- Turning link between the base and upper arm of a 6 kg robot arm; 300 a year.
- Datum: top face of the base reducer, on its vertical axis. It has a Ø80 spigot 3.8 mm high, sixteen M5 threads on Ø100, and at radius 50 a Ø5 hole for the head of a clocking pin, whose Ø4 shank is pressed into the link.
- The fixed deck round it is Ø195 from 1 mm down and Ø210 from 14 mm down.
- The arm's drum, Ø146 × 150, turns on a horizontal axis 160 mm up.
- One side takes a Ø111.85 bearing housing, its flange seated 106 mm from the middle, with twelve M4 on Ø119. The other takes a Ø125.7 flange at 89 mm, with six M4 on Ø119.
- Cables rise through the middle and go to the second side, where their clip and two earth wires take M4 screws. They rise in a tube that is pressed into the link; its head is Ø64.1, and its rim Ø67 and 1.8 mm thick.
- A cover with a gasket closes each cheek 127 mm from the middle, on four M3 screws.
- A two-pin gauge sets both axes to zero. It enters a Ø3 hole on either side of each seam.
- Loads: 410 Nm tilt, 178 Nm turning. A runaway stop, 8 mm wide radially and standing 5.3 mm above the datum, hits with 9.5 kN at radius 75.5.
- Coolant mist.

The link is a hollow fork on a round floor, and 300 a year suits sand casting in A356. The mould parts through both axes. The skirt's flared sides are 5 mm thick, and the cheeks' rims and inner walls 7 mm. Under the flanges the cheeks are solid out to the seats: 29.5 mm at the bearing housing, which sits further out, and 12.5 mm on the other side. Both are deep enough for the blind threads.

All the tilt enters at the floor, so that is 16 mm thick, with 14 mm left under the spot-faced screw heads. A Ø110 opening in the saddle lets a driver reach the sixteen screws, whose heads span Ø108.5. It also gives access to the cables, and a sealed lid closes it.

The cheeks stand 76.5 mm from the middle, 1.5 mm clear of the drum. Each has a Ø112 bore with a shallow Ø126 recess, so the flanges are centred before their screws go in.

The stop runs in a groove 9 mm wide and 6 mm deep, which leaves 10 mm of the floor. Only round the cable tube is the floor thinner: the seats of the spigot and the tube's rim leave 8 mm there, well inside the ring of screws. A reamed Ø16 hole crosses it for a steel dog, since the aluminium should not take the blow directly. A Ø198 recess under the skirt clears the deck and shields the seam.

The part in FreeCAD (millimetres):

```python
"""Shoulder. z = 0 lies 198 mm below the brief's datum, and the bearing housing is on the +x side. J1 is the vertical axis, J2 the arm's."""

import math
import FreeCAD as App
import Part
from FreeCAD import Vector

SHOULDER_HEIGHT = 358
DRAFT = 1.0
LEAN = math.tan(math.radians(DRAFT))
WALL = 5  # cast walls
STOCK = 2  # on cast faces that are machined
CORED = 3  # a cored hole's radius under its bore
LEAD_IN = 0.5
EDGE_BREAK = 0.4  # round the milled faces of the castings, where a hand meets them
PITCH = {3: 0.5, 4: 0.7}
CLEAR = {5: 5.5}
HEAD = {5: 8.5}
ZERO_D, ZERO_DEPTH, ZERO_EDGE = 3, 3.5, 5
BASE_R, BASE_TOP = 105, 172
DECK_T = 12
DECK_TOP = BASE_TOP + DECK_T
DOG_R, DOG_D, DOG_LENGTH, DOG_GROOVE, DOG_GROOVE_DEPTH = 75.5, 16, 30, 9, 6
SKIRT_BOTTOM, SKIRT_TOP, SKIRT_FLARE = DECK_TOP + 1, 212, 21
CHEEK_R, CHEEK_IN, CHEEK_OUT, CHEEK_DROP = 73, 76.5, 127, 43
CHEEK_FOOT = 243
SADDLE_TOP, SADDLE_FLAT, SADDLE_ROUND, SADDLE_FILLET = 253, 70, 30, 12
LUG_W, LUG_H, LUG_OUT = 12, 16, 4
CHEEK_POCKET_R, CHEEK_WALL = 66, 7
SADDLE_HATCH, SADDLE_LID_D, SADDLE_SEAT, SADDLE_RIM_T = 110, 132, 245, 6
SKIRT_BORE, J1_WALL = 198, 14
COVER_SCREWS = ((-67.5, 0), (CHEEK_DROP + 67.5, 0), (27, 67), (27, -67))
COVER_BOSS_R = 4
CLIP_T = 1
CLIP_BOSS_R = 4.5
CLIP_D, CLIP_X, CLIP_Y, CLIP_Z, CLIP_REACH = 17.5, -106, 0, 280, 17  # its bore and the bundle's middle in the link, and the screw's distance from that
EARTH_BESIDE = 26
EARTH_PITCH = 14
EARTH_FACE_D = 10
J1_RING_T, J1_M, J1_RING_BOLTS, J1_RING_COUNT, J1_RECESS, J1_HOLE = 23, 5, 100, 16, 4, 64
J1_SPIGOT = 80
J1_PIN_SHANK = 4
J2_FLANGE_D, J2_FLANGE_BOLTS, J2_FLANGE_COUNT, J2_FLANGE_M = 126, 119, 12, 4
J2_PILOT = 4
J2_BORE = 112
HUB_SEAT = 106
HUB_THREAD = 11.2
FLANGE_THREAD = 7.2
J1_SEAT = 175
J2_SEAT = 89
J2_IDLER_COUNT = 6
TUBE_RIM = 2
TUBE_RIM_OUT = 1.5
FAR = 600

X, Y, Z = Vector(1, 0, 0), Vector(0, 1, 0), Vector(0, 0, 1)
DOWN, FRONT = Vector(0, 0, -1), Vector(0, -1, 0)
SIDES = (1, -1)


def face(origin, normal, u):
    return App.Placement(Vector(*origin), App.Rotation(u, normal.cross(u), normal, "ZXY"))


def offset(plane, distance):
    return plane * App.Placement(Vector(0, 0, distance), App.Rotation())


XY, YZ = face((0, 0, 0), Z, X), face((0, 0, 0), X, Y)


def polar(r, angle):
    return (r * math.cos(math.radians(angle)), r * math.sin(math.radians(angle)))


def circle_of(d, count, start=0):
    return tuple(polar(d / 2, start + 360 * k / count) for k in range(count))


def rod(plane, r, start, end, at=((0, 0),)):
    """Cylinders along a plane's z."""
    return [Part.makeCylinder(r, abs(end - start), Vector(u, v, min(start, end))).transformed(plane.toMatrix()) for u, v in at]


def prism(plane, wire, start, end):
    solid = Part.Face(wire).extrude(Vector(0, 0, end - start))
    return solid.translated(Vector(0, 0, start)).transformed(plane.toMatrix())


def outline(points):
    corners = [Vector(u, v, 0) for u, v in points]
    return Part.makePolygon(corners + corners[:1])


def oval(r, length):
    """Half circles about u = 0 and u = length, joined."""
    return Part.Wire([
        Part.Arc(Vector(0, r, 0), Vector(-r, 0, 0), Vector(0, -r, 0)).toShape(),
        Part.LineSegment(Vector(0, -r, 0), Vector(length, -r, 0)).toShape(),
        Part.Arc(Vector(length, -r, 0), Vector(length + r, 0, 0), Vector(length, r, 0)).toShape(),
        Part.LineSegment(Vector(length, r, 0), Vector(0, r, 0)).toShape(),
    ])


def spin(profile, plane=XY):
    """Revolves (r, z) corners about a plane's z."""
    points = [Vector(r, 0, z) for r, z in profile]
    section = Part.Face(Part.makePolygon(points + points[:1]))
    return section.revolve(Vector(0, 0, 0), Z, 360).transformed(plane.toMatrix())


def break_rims(part, *planes):
    for plane in planes:
        normal = plane.Rotation.multVec(Z)
        rim = next(f for f in part.Faces if abs((f.CenterOfMass - plane.Base).dot(normal)) < 0.01).OuterWire
        part = part.makeChamfer(EDGE_BREAK, rim.Edges)
    return part


def seat(plane, d, depth, lead=LEAD_IN):
    r = d / 2
    mouth = [(r, -lead), (r + lead, 0)] if lead else []
    return spin([(0, -depth), (r, -depth), *mouth, (r + lead, 1), (0, 1)], plane)


def threads(plane, spots, d, depth, head=None):
    """Tapped holes, drilled three pitches deeper."""
    r, core, drilled = d / 2, (d - PITCH[d]) / 2, depth + 3 * PITCH[d]
    top = [(r, -head[1]), (head[0] / 2, -head[1]), (head[0] / 2, 0)] if head else [(r, 0)]
    tool = spin([(0, -drilled), (core, -drilled), (core, -depth), (r, -depth), *top, (0, 0)])
    return [tool.translated(Vector(u, v, 0)).transformed(plane.toMatrix()) for u, v in spots]


def side(sign, x, z=0):
    """A face that looks along +x or -x, about a joint's axis."""
    return face((sign * x, 0, z), Vector(sign, 0, 0), DOWN)


def zero_hole(origin, normal):
    """It is bored from a little outside the cast face."""
    return Part.makeCylinder(ZERO_D / 2, ZERO_DEPTH + 1, Vector(*origin) + normal, normal * -1)


def skirt(inset, bottom):
    """The shoulder's round skirt, which flares as a cone into the cheeks."""
    top = SHOULDER_HEIGHT + CHEEK_R + 5
    r, knee = BASE_R - inset, SKIRT_TOP + inset / 5
    return [(0, bottom), (r, bottom), (r, knee), (r + (top - knee) * math.tan(math.radians(SKIRT_FLARE)), top), (0, top)]


def fork_gap(inset):
    """The room between the shoulder's cheeks, over the saddle; with an inset it takes in the wall."""
    top, edge, low = SADDLE_TOP - inset, SADDLE_FLAT - inset / 2, SKIRT_TOP - 10 - inset * 1.4
    brow = top - edge * LEAN * 1.5
    hump = outline([(0, top), (edge, brow), (BASE_R + 4, low), (BASE_R + 30, low - 30), (BASE_R + 30, FAR), (0, FAR)])
    gap = prism(YZ, hump, -100, 100)
    gap = gap.makeFillet(SADDLE_ROUND - inset, [e for e in gap.Edges if (e.CenterOfMass - Vector(0, edge, brow)).Length < 0.01])
    # both cheeks lean away from the parting
    near, far = CHEEK_IN + inset, CHEEK_IN + inset + 200 * LEAN
    gap = gap.common(prism(XY, outline([(-near, 0), (near, 0), (far, 200), (-far, 200)]), 0, FAR + 10))
    floor = [e for e in gap.Edges if min(abs(v.X) for v in e.Vertexes) > CHEEK_IN - 1 and e.CenterOfMass.z < top + 1
             and abs(e.Vertexes[0].X - e.Vertexes[-1].X) < 5]
    gap = gap.makeFillet(SADDLE_FILLET + inset, floor)
    return gap.fuse(gap.mirror(Vector(0, 0, 0), Y))


def shoulder_view():
    """The shoulder's outline, seen along x."""
    w, bottom = BASE_R + 5, SKIRT_BOTTOM - 10
    start, end = Vector(w, SKIRT_TOP - 5, 0), Vector(CHEEK_R, CHEEK_FOOT + 25, 0)
    chord = end - start
    sagitta = 75 - math.sqrt(75**2 - (chord.Length / 2) ** 2)
    waist = (start + end) * 0.5 + Vector(-chord.y, chord.x, 0) * (sagitta / chord.Length)
    left_start, left_waist, left_end = (Vector(-p.x, p.y, 0) for p in (start, waist, end))
    return Part.Wire([
        Part.LineSegment(Vector(-w, bottom, 0), Vector(w, bottom, 0)).toShape(),
        Part.LineSegment(Vector(w, bottom, 0), start).toShape(),
        Part.Arc(start, waist, end).toShape(),
        Part.LineSegment(end, Vector(CHEEK_R, SHOULDER_HEIGHT, 0)).toShape(),
        Part.Arc(Vector(CHEEK_R, SHOULDER_HEIGHT, 0), Vector(0, SHOULDER_HEIGHT + CHEEK_R, 0), Vector(-CHEEK_R, SHOULDER_HEIGHT, 0)).toShape(),
        Part.LineSegment(Vector(-CHEEK_R, SHOULDER_HEIGHT, 0), left_end).toShape(),
        Part.Arc(left_end, left_waist, left_start).toShape(),
        Part.LineSegment(left_start, Vector(-w, bottom, 0)).toShape(),
    ])


def shoulder_body():
    """Parted at y = 0."""
    body = spin(skirt(0, SKIRT_BOTTOM - 8), face((0, 0, 0), Z, Y))
    body = body.common(prism(YZ, shoulder_view(), -FAR, FAR))
    body = body.fuse(prism(side(1, 0, SHOULDER_HEIGHT), oval(CHEEK_R, CHEEK_DROP), -CHEEK_OUT - 10, CHEEK_OUT + 10)).removeSplitter()
    body = body.cut(fork_gap(0))
    # zero lug
    r, length, height = LUG_W / 2 + 0.5, LUG_H + 5, LUG_OUT + 5
    tip = oval(r - height * math.tan(math.radians(5)), length).translated(Vector(0, 0, height))
    lug = Part.makeLoft([oval(r, length), tip], True, True)
    body = body.fuse(lug.transformed(face((0, 5 - BASE_R, SKIRT_BOTTOM + LUG_H - LUG_W / 2), FRONT, DOWN).toMatrix()))
    body = body.common(Part.makeBox(2 * CHEEK_OUT, 400, FAR - SKIRT_BOTTOM, Vector(-CHEEK_OUT, -200, SKIRT_BOTTOM)))
    return body.removeSplitter()


SADDLE_LID_FACE = offset(XY, SADDLE_SEAT)
SADDLE_LID_SCREWS = circle_of((SADDLE_HATCH + SADDLE_LID_D) / 2 - 1, 4, 45)
LID_BOSS, LID_BOSS_R = 11.5, 6  # metal behind and round a lid's blind threads

J1_HUB = J1_SEAT + J1_RING_T
SKIRT_FACE, J1_FACE = face((0, 0, SKIRT_BOTTOM), DOWN, FRONT), face((0, 0, J1_HUB), DOWN, FRONT)
DOG_CLEAR = 0.5  # of the dog's end, over the floor's underside
DOG_FACE, DOG_SPOTS, DOG_DEPTH = face((0, 0, J1_HUB), DOWN, X), ((DOG_R, 0),), DOG_LENGTH + DOG_CLEAR
# in the top of the clip's boss
CLIP_FACE = offset(face((CLIP_X, CLIP_Y, CLIP_Z), Vector(-1, 0, 0), Y), -CLIP_D / 2 - CLIP_T)
CLIP_SPOTS = ((CLIP_REACH, 0),)
EARTH_FACE = offset(CLIP_FACE, STOCK)
EARTH_PAIR = tuple((-EARTH_BESIDE, s * EARTH_PITCH / 2) for s in SIDES)
J2_SEATS = {1: HUB_SEAT, -1: J2_SEAT}
J2_THREADS = {1: (J2_FLANGE_COUNT, HUB_THREAD), -1: (J2_IDLER_COUNT, FLANGE_THREAD)}


def shoulder_room():
    """The floor is cast in one thickness, but for the boss of the stop's dog; its seats and the stop's groove are cut later."""
    floor, outer, inner = J1_HUB + J1_WALL + STOCK, BASE_R - 13, CHEEK_R - 9
    room = spin(skirt(WALL, SKIRT_BOTTOM), face((0, 0, 0), Z, Y))
    section = outline([(-outer, floor), (outer, floor), (inner, CHEEK_FOOT), (inner, CHEEK_FOOT + 55), (-inner, CHEEK_FOOT + 55), (-inner, CHEEK_FOOT)])
    room = room.common(prism(YZ, section, WALL - CHEEK_OUT, CHEEK_OUT - WALL))
    room = room.cut(fork_gap(CHEEK_WALL))
    for s, x in J2_SEATS.items():
        cheek = side(s, 0, SHOULDER_HEIGHT)
        # the opening under a cover, with the bosses of its screws
        low, high = CHEEK_IN + CHEEK_WALL + 2, CHEEK_OUT + 10
        pocket = prism(cheek, oval(CHEEK_POCKET_R, CHEEK_DROP), low, high)
        room = room.fuse(pocket.cut(rod(cheek, COVER_BOSS_R, low - 1, high + 1, COVER_SCREWS)))
        room = room.cut(rod(cheek, CHEEK_POCKET_R + 1, CHEEK_IN, x + J2_PILOT))
        room = room.fuse(rod(cheek, J2_BORE / 2 - CORED, 0, x + J2_PILOT + 1))
    room = room.cut(rod(CLIP_FACE, CLIP_BOSS_R, -16, 0, CLIP_SPOTS))
    room = room.cut(rod(EARTH_FACE, CLIP_BOSS_R, -18, 0, EARTH_PAIR))
    room = room.cut(rod(DOG_FACE, DOG_D / 2 + WALL + 1, -DOG_DEPTH - WALL, 0, DOG_SPOTS))
    room = room.fuse(rod(SKIRT_FACE, SKIRT_BORE / 2 - CORED, STOCK - (J1_HUB - SKIRT_BOTTOM), 10))
    room = room.fuse(rod(XY, J1_HOLE / 2 - CORED, SKIRT_BOTTOM, floor + 1))
    # hatch in the saddle, with a rim and four bosses for its lid
    room = room.cut(rod(SADDLE_LID_FACE, SADDLE_LID_D / 2 + WALL, -SADDLE_RIM_T, 2))
    room = room.cut(rod(SADDLE_LID_FACE, LID_BOSS_R, -LID_BOSS, 0, SADDLE_LID_SCREWS))
    room = room.fuse(rod(SADDLE_LID_FACE, SADDLE_HATCH / 2, -LID_BOSS - 1, 0))
    room = room.fuse(rod(SADDLE_LID_FACE, SADDLE_LID_D / 2, 0, 10))
    return room.removeSplitter()


def make_shoulder():
    part = break_rims(shoulder_body(), SKIRT_FACE, *(side(s, CHEEK_OUT) for s in SIDES))
    part = part.cut(shoulder_room())
    low, high = DOG_R - DOG_GROOVE / 2, DOG_R + DOG_GROOVE / 2
    through = J1_WALL + STOCK
    cuts = [
        # groove in which the stop's horn runs
        spin([(low, -DOG_GROOVE_DEPTH), (high, -DOG_GROOVE_DEPTH), (high, DOG_GROOVE_DEPTH), (low, DOG_GROOVE_DEPTH)], J1_FACE),
        seat(SKIRT_FACE, SKIRT_BORE, J1_HUB - SKIRT_BOTTOM),
        # pilot, passage, screw holes and pin hole for the circular spline
        seat(J1_FACE, J1_SPIGOT, J1_RECESS),
        seat(J1_FACE, J1_HOLE, through, 0),
        rod(J1_FACE, CLEAR[J1_M] / 2, -through, 0, circle_of(J1_RING_BOLTS, J1_RING_COUNT, 180 / J1_RING_COUNT)),
        rod(J1_FACE, J1_PIN_SHANK / 2, -through, 0, ((J1_RING_BOLTS / 2, 0),)),
        # takes the rim of a cable tube, which the circular spline then shuts in
        seat(offset(J1_FACE, -J1_RECESS), J1_HOLE + 2 * TUBE_RIM_OUT + 0.4, TUBE_RIM, 0),
        rod(DOG_FACE, DOG_D / 2, -DOG_DEPTH, 0, DOG_SPOTS),
        # the inner face of the floor, spot-faced for the screw heads
        seat(face((0, 0, J1_HUB + through), Z, FRONT), J1_RING_BOLTS + HEAD[J1_M] + 1.5, STOCK, 0),
    ]
    for s, x in J2_SEATS.items():
        plane = side(s, x, SHOULDER_HEIGHT)
        count, depth = J2_THREADS[s]
        cuts += [
            seat(offset(plane, J2_PILOT), J2_FLANGE_D, J2_PILOT, 0.3),
            seat(plane, J2_BORE, x - CHEEK_IN + 1),
            # blind, so that no mist gets into the cheeks through them
            threads(plane, circle_of(J2_FLANGE_BOLTS, count, 180 / J2_FLANGE_COUNT), J2_FLANGE_M, depth),
            threads(side(s, CHEEK_OUT, SHOULDER_HEIGHT), COVER_SCREWS, 3, 7),
        ]
    cuts += [
        threads(SADDLE_LID_FACE, SADDLE_LID_SCREWS, 3, 7),
        zero_hole((0, -BASE_R - LUG_OUT, SKIRT_BOTTOM + LUG_H / 2), FRONT),
        zero_hole((-CHEEK_IN - ZERO_EDGE - 1, CHEEK_R, SHOULDER_HEIGHT), Y),
        threads(CLIP_FACE, CLIP_SPOTS, 4, 8),
        # level with the clip's boss; spot-faced, and masked for painting
        threads(EARTH_FACE, EARTH_PAIR, 4, 8 + STOCK, (EARTH_FACE_D, STOCK)),
    ]
    for tool in cuts:
        part = part.cut(tool)
    return part.removeSplitter()


result = make_shoulder()
Part.show(result)
```
